Stainless shells, 250 to 480 mm across, lie on steel-cored rollers and are turned there by hand; this part is what touches them. It goes on a hub 80 mm in diameter and 38 mm wide, between fixed cheeks 48 mm apart, and nothing may reach further than 56 mm from the axis, because a beam passes overhead. Each roller carries up to 600 N, must not mark the shell or leave rust on it, and must keep welding current out of the bearings; four are wanted for the one machine built in a year.

No marks, no rust and no current together rule out a metal rim. Urethane of 90 Shore A is soft enough to spare the shell, insulates, and is firm enough to roll under a standing load.

A mould for four tyres would be wasted, so they are turned from cast urethane tube.

The outside diameter is 100 mm, which leaves 6 mm to the limit under the beam and gives a wall of about 10 mm. The width matches the hub's 38 mm, clear of both cheeks.

Both outer edges have 2 mm chamfers, so that a shell pushed along the roller doesn't catch a sharp lip. The remaining 34 mm carry 600 N at about 18 N/mm.

The bore is 80.1 mm, which leaves room for the glue.

The part in CadQuery (millimetres):

```python
"""Tyre."""

import cadquery as cq

ROLLER_D = 100
ROLLER_W = 38
HUB_D = 80

half, bore = ROLLER_W / 2, HUB_D + 0.1  # room for the bond

result = (
    cq.Workplane("XY")
    .workplane(offset=-half)
    .circle(ROLLER_D / 2)
    .extrude(ROLLER_W)
    .faces("<Z or >Z")
    .edges()
    .chamfer(2)
    .cut(cq.Workplane("XY").circle(bore / 2).extrude(half, both=True))
)
```
